A stepper motor must sit in line with a ball screw inside a tube of 57 mm bore, and this part bridges the 36 mm from the screw's bearing block, whose rear face is the datum, to the motor's face. The block offers a 22 mm bore in which the bearing's outer ring lies 3 mm deep and has to be held; a nut 15 mm over its corners reaches 2 mm past the datum, and a 19 mm coupling lies from 6 to 31 mm, with clamp screws to be tightened in place before the tube goes on. The motor has a 22 mm pilot, 2 mm high, and four M3 threads on a 31 mm square; it gives 0.5 N m, the screw's thrust is 250 N, and 200 are made yearly.

Everything here is round and on one axis, so it is turned from 6061 bar. The outside is 54 mm, which clears the tube by 1.5 mm all round, so only the bearing block locates the assembly.

A 21.9 mm spigot, 3 mm long, enters the block and holds the bearing's outer ring. The bore is 18 mm there, wide enough for the nut. From 4 mm on it opens to 22.04 mm, and this one bore clears the coupling and also centres the motor's pilot.

Four 3.4 mm holes run the full length, so that long M3 screws clamp block, mount and motor together. They leave 3.4 mm of metal outside them. A slot in the side, 20 mm wide, runs from 6 to 31 mm, the coupling's whole length, and lets a key reach the coupling's screws. A plain 16 mm hole at mid-length would miss them: it opens only from 10 to 26 mm, while a clamp coupling of this size has a screw 3 to 4 mm from each end, at about 9.5 and 27.5 mm. The screws sit about 6.5 mm off the axis, so a 2.5 mm key reaches out to 7.9 mm; a slot 16 mm wide would leave it less than 0.1 mm, and this one leaves 2 mm. The slot's corners have a radius of 3 mm, because the round ends that a 20 mm cutter leaves would still block the key. Between the slot and the screw holes stay 3.8 mm of metal. The motor's register is bored first; the spigot follows in soft jaws that hold it true.

The model, in FreeCAD:

```python
"""Motor mount."""

import FreeCAD as App
import Part
from FreeCAD import Vector

BLOCK_Y = 27
MOTOR_Y = 83
NEMA_17 = 31                                    # screw square of the NEMA 17 face


def turned(profile):
    """Revolves a half section of (radius, z) about the z axis."""
    points = [Vector(r, 0, z) for r, z in profile]
    face = Part.Face(Part.makePolygon(points + points[:1]))
    return face.revolve(Vector(0, 0, 0), Vector(0, 0, 1), 360)


MOUNT_L = MOTOR_Y - BLOCK_Y - 20
MOTOR_MOUNT = [(9, -3), (10.5, -3), (10.95, -2.5), (10.95, 0), (26.5, 0), (27, 0.5), (27, MOUNT_L - 0.5), (26.5, MOUNT_L), (11.5, MOUNT_L), (11.02, MOUNT_L - 0.5), (11.02, 4), (9, 4)]
MOTOR_SCREWS = [(x * NEMA_17 / 2, y * NEMA_17 / 2) for x in (-1, 1) for y in (-1, 1)]

mount = turned(MOTOR_MOUNT)
screws = [Part.makeCylinder(3.4 / 2, MOUNT_L, Vector(x, y, 0)) for x, y in MOTOR_SCREWS]

window = Part.makeBox(28, 20, 25, Vector(0, -10, 6))  # as long as the coupling, so that a key reaches the screws at both its ends
window = window.makeFillet(3, [e for e in window.Edges if e.BoundBox.XLength > 27])

result = mount.cut(screws).cut(window)
Part.show(result)
```
